Four of these per quadcopter, 200 a year. Each seats a motor on a metal plate and holds the guard beyond it.

Datum: the craft's centre on the plate's top face; x along the arm, z up.

- The plate's arm is 9 wide and 2.28 thick, with an 18 mm round pad at x 70.
- Motor at x 70: base 17 across, four M2 threads 2.5 deep on a 12 mm circle, at 45 degrees to the arm, M2 x 8 screws from below. The propeller's middle is 14 mm above the motor's seat and should turn within the upper guard, z 15.7 to 21.7.
- A screw tip stands 1.2 mm proud of the plate at x 18.
- A rim presses down on the inner end from x 15 to 16.5.
- Two lower guard rails meet end to end on the x axis: x 104.5 to 109, z 0.7 to 6.7. They have to be joined.
- A corner knock pushes the rails inward with up to 100 N.

The motor screw settles the thickness: 8 mm less 2.28 of plate and 2.5 of thread leaves 3.22. The propeller's middle then turns at z 17.2, inside the upper guard.

From x 14.5 to the motor the piece covers the metal arm at the same 9 mm width. A blind hole over the screw tip places its root. Past the motor a 7 mm spoke runs out and climbs between x 83 and 87 to the rails' top. There it ends in a 17 mm wide block, 0.15 short of the rails, with a 2 mm lip over both. One screw on each side of the joint, 5.5 mm from it, splices them.

A 100 N push arrives 2.1 mm above the spoke's middle: 100 / (7 x 3.22) = 4.4 MPa, plus 211 N mm / 12.1 mm³ = 17.4, together 22 MPa. PA12 carries that and bends before it breaks. Nylon powder printing, laid flat, makes the lip and ramp with no tooling.

The part in FreeCAD (millimetres):

```python
"""Arm. Along +x from the craft's centre: a cover on the metal arm, the motor's seat, and a spoke to the guard."""

import math
import FreeCAD as App
import Part
from FreeCAD import Vector

CLEAR = 2.3
PLAY = 0.15
STACK = 25.5  # the standard square hole pattern of control board and video unit
BAND = 6
MOTOR_AT = 49.5
MOTOR_R = MOTOR_AT * math.sqrt(2)  # 140 mm diagonal
GUARD_IN, RAIL_W, RAIL_H, RAIL_Z = 34.5, 4.5, 6, (9, 24)
SPLICE_R, SPLICE_SCREW = MOTOR_R + GUARD_IN + RAIL_W / 2, 5.5
CARBON_T = 2.28
ARM_W = 9
PAD_D = 18
ARM_Z, MOTOR_Z, ARM_ROOT = BAND + CARBON_T, 11.5, 14.5
ARM_T = MOTOR_Z - ARM_Z
SPOKE_W, RAMP, FORK_L, FORK_W, LIP_T = 7, (83, 87), 6, 17, 2
STACK_R = STACK / math.sqrt(2)
MOTOR_PCD, SHAFT_ROOM = 12, 6  # 2004 motor base: 4 x M2 on a 12 mm circle


def rounded_box(x, z, length, width, height, radius):
    """Box from x and z up, centred on y, with rounded upright edges."""
    box = Part.makeBox(length, width, height, Vector(x, -width / 2, z))
    upright = [e for e in box.Edges if abs(e.Vertexes[0].Z - e.Vertexes[-1].Z) > height / 2]
    return box.makeFillet(radius, upright)


rail_in, rail_top = MOTOR_R + GUARD_IN - PLAY, RAIL_Z[0] + RAIL_H - ARM_Z

cover = rounded_box(ARM_ROOT, 0, MOTOR_R - ARM_ROOT, ARM_W, ARM_T, 1)
pad = Part.makeCylinder(PAD_D / 2, ARM_T, Vector(MOTOR_R, 0, 0))

profile = [(MOTOR_R, 0), (rail_in, 0), (rail_in, rail_top), (RAMP[1], rail_top), (RAMP[0], ARM_T), (MOTOR_R, ARM_T)]
points = [Vector(x, -SPOKE_W / 2, z) for x, z in profile]
spoke = Part.Face(Part.makePolygon(points + points[:1])).extrude(Vector(0, SPOKE_W, 0))

fork = rounded_box(rail_in - FORK_L, 0, FORK_L, FORK_W, rail_top, 1.5)
# the lip that splices the two rails
lip = rounded_box(rail_in - FORK_L, rail_top, FORK_L + RAIL_W, FORK_W, LIP_T, 1.5)

arm = cover.multiFuse([pad, spoke, fork, lip]).removeSplitter()


def hole(x, y, radius):
    return Part.makeCylinder(radius, rail_top + LIP_T + 2, Vector(x, y, -1))


holes = [hole(SPLICE_R, y, CLEAR / 2) for y in (-SPLICE_SCREW, SPLICE_SCREW)]
# the belly screw's tip locates the root
holes.append(Part.makeCylinder(CLEAR / 2, ARM_T - 1.2, Vector(STACK_R, 0, 0)))
holes.append(hole(MOTOR_R, 0, SHAFT_ROOM / 2))
for angle in (45, 135, 225, 315):
    a = math.radians(angle)
    holes.append(hole(MOTOR_R + MOTOR_PCD / 2 * math.cos(a), MOTOR_PCD / 2 * math.sin(a), CLEAR / 2))

result = arm.cut(holes)
Part.show(result)
```
